This is the fixed, toothed body of a small strain wave reducer, 1,500 a year. Heights count from its motor end.

A steel cup enters there with 60 teeth, 0.37 mm high, at 1.0 to 5.5 mm. Round, it measures 20 mm over the tips. Inside, it is sprung out by 0.25 mm at two opposite places and in by as much between them. You need 62 teeth.

The motor adapter has a 24 mm pilot bore, its face at 2 mm, four M3 screws on a 37.5 mm circle and a 25 x 1 mm O-ring.

A split bearing race, 25.01 mm round and 3.6 mm tall, is pressed in with its lower face at 17.5 mm. A ring nut, M26 x 0.5 with a 24.98 mm nose, clamps it from above with 1,500 N. The joint's 29 H7 bore surrounds heights 24 to 26.2 mm.

Loads: 3.3 N m, 630 N along the axis, and 200 N across it at 36.8 mm. Stay within 36 mm square.

Teeth, race seat and both pilots must share one axis, so they belong to one piece. It is turned from pre-hardened 42CrMo4, which needs no later hardening to distort it; seat and spigot are ground true to the teeth.

The tooth tips stand on 20.04 mm, so the round cup slides through. Sprung, its tips reach 10.25 mm radius: they mesh 0.23 mm deep and keep 0.05 mm from the 20.6 mm root circle. On the short axis they clear by 0.27 mm. The bores beside the teeth, 21.4 and 23 mm, let a broach pass.

Above the teeth the inside opens to 26 mm, which leaves a 2 mm wall in the 30 mm barrel and saves mass. A 1.5 mm ledge carries the race: (1,500 + 630) / (π x 25 x 1.5) = 18 MPa in shear. The 200 N act 17.5 mm above the race's middle, and their tilt adds at most 3,500 / (π x 12.5² x 1.5) = 5 MPa.

The flange is 32 mm square, with M3 threads right through its 5.5 mm. A groove 0.8 mm deep squeezes the O-ring by a fifth.

The part in FreeCAD (millimetres):

```python
"""Circular spline. z = 0 is the spigot's face."""

import math
import FreeCAD as App
import Part
from FreeCAD import Vector

edge = 0.2  # chamfer on plain edges
lead_in = 0.3  # chamfer on pilots, seats and thread starts
M3 = 3
fine_d = 26
ratio = 30
cup_teeth = 2 * ratio
ring_teeth = cup_teeth + 2
ring_tip_d, ring_flank_d, ring_root_d = 20.04, 20.2, 20.6  # the round cup slides through; sprung, it meshes 0.23 deep and clears by 0.27 on the short axis
ring_gap_tip, ring_gap_flank, ring_gap_root = 0.42, 0.304, 0.09  # the hobbed tooth's envelope; the tips are eased, to pass its root fillet
spigot_d, spigot_h = 24, 2  # h5 pilot for the motor adapter
flange_w, flange_t, flange_corner_d = 32, 5.5, 43.5
mount_circle, mount_count = 37.5, 4  # M3 through
collar_d, collar_h, collar_blend = 31, 4.1, 0.25
barrel_d, barrel_h = 30, 12.4
band_d, band_h = 29, 2.2  # h7 locating diameter
step_chamfer = 0.5
mouth_d, room_d = 21.4, 26  # below and above the teeth
ring_z, ring_w = 0.8, 5
ledge_d, ledge_z, ledge_t = 23, 16, 1.5
seat_h = 4.4
bore_relief_d, relief_w = 26.3, 1.1
gland_d, gland_w, gland_depth = 25.2, 1.4, 0.8  # depth +0/-0.04: the adapter squeezes the O-ring by 13 to 30%
flange_top = spigot_h + flange_t
collar_top = flange_top + collar_h
barrel_top = collar_top + barrel_h
band_top = barrel_top + band_h
seat_z = ledge_z + ledge_t
seat_top = seat_z + seat_h
race_d = 25
output_angle = -25


def polar(r, degrees):
    return r * math.cos(math.radians(degrees)), r * math.sin(math.radians(degrees))


def outline(*corners):
    """Points (radius, z) of a turned section, from corners (diameter, z) or (diameter, z, chamfer)."""
    points = [Vector(c[0] / 2, 0, c[1]) for c in corners]
    out = []
    for k, (corner, p) in enumerate(zip(corners, points)):
        ends = (points[k - 1], points[(k + 1) % len(points)])
        out += [p + (q - p).normalize() * corner[2] for q in ends] if len(corner) > 2 else [p]
    return out


def section(*corners):
    """The half section of a turned piece, ready to revolve about Z."""
    points = outline(*corners)
    return Part.Face(Part.makePolygon(points + points[:1]))


def circle_at(part, d, z):
    """The round edge of that diameter at that height."""
    return [e for e in part.Edges if isinstance(e.Curve, Part.Circle)
            and abs(e.Curve.Radius - d / 2) < 1e-6 and abs(e.Curve.Center.z - z) < 1e-6]


def flange_edges(part, z):
    """The flange's outer edges at that height."""
    return [e for e in part.Edges if all(abs(v.Z - z) < 1e-6 for v in e.Vertexes)
            and math.hypot(e.CenterOfMass.x, e.CenterOfMass.y) > collar_d / 2]


def ring_gear_points():
    """The corners of the circular spline's toothed bore, clocked so that the cup's teeth face gaps on the X axis, where the cup is sprung out."""
    first = (output_angle * cup_teeth + 180) / ring_teeth
    flank = [(ring_tip_d, ring_gap_tip), (ring_flank_d, ring_gap_flank), (ring_root_d, ring_gap_root)]
    corners = [(d, -w) for d, w in flank] + flank[::-1]
    return [polar(d / 2, first + 360 * k / ring_teeth + math.degrees(w / d)) for k in range(ring_teeth) for d, w in corners]


ring_top, relief_top = ring_z + ring_w, seat_top + relief_w
part = section(
    (mouth_d, 0, lead_in), (spigot_d, 0, step_chamfer), (spigot_d, spigot_h),
    (flange_corner_d, spigot_h), (flange_corner_d, flange_top),
    (collar_d, flange_top), (collar_d, collar_top - step_chamfer), (barrel_d, collar_top),
    (barrel_d, barrel_top - step_chamfer), (band_d, barrel_top), (band_d, band_top, lead_in),
    (fine_d, band_top, lead_in), (fine_d, relief_top), (bore_relief_d, relief_top), (bore_relief_d, seat_top),
    (race_d, seat_top, lead_in), (race_d, seat_z), (ledge_d, seat_z, edge), (ledge_d, ledge_z), (room_d, ledge_z),
    (room_d, flange_top), (ledge_d, flange_top), (ledge_d, ring_top), (ring_tip_d, ring_top, lead_in), (ring_tip_d, ring_z, lead_in), (mouth_d, ring_z),
).revolve(Vector(0, 0, 0), Vector(0, 0, 1), 360)
part = part.common(Part.makeBox(flange_w, flange_w, band_top, Vector(-flange_w / 2, -flange_w / 2, 0)))
for z in (spigot_h, flange_top):
    part = part.makeChamfer(edge, flange_edges(part, z))
part = part.makeFillet(collar_blend, circle_at(part, collar_d, flange_top))

for k in range(mount_count):
    x, y = polar(mount_circle / 2, 45 + 360 * k / mount_count)
    part = part.cut(Part.makeCylinder(M3 / 2, flange_t, Vector(x, y, spigot_h)))
    part = part.cut(Part.makeCone(M3 / 2 + edge, M3 / 2, edge, Vector(x, y, spigot_h)))
    part = part.cut(Part.makeCone(M3 / 2, M3 / 2 + edge, edge, Vector(x, y, flange_top - edge)))

gland = Part.makeCylinder(gland_d / 2 + gland_w, gland_depth, Vector(0, 0, spigot_h))
gland = gland.cut(Part.makeCylinder(gland_d / 2, gland_depth, Vector(0, 0, spigot_h)))
part = part.cut(gland)

points = [Vector(x, y, ring_z) for x, y in ring_gear_points()]
teeth = Part.Face(Part.makePolygon(points + points[:1])).extrude(Vector(0, 0, ring_w))
part = part.cut(teeth)

result = part
Part.show(result)
```
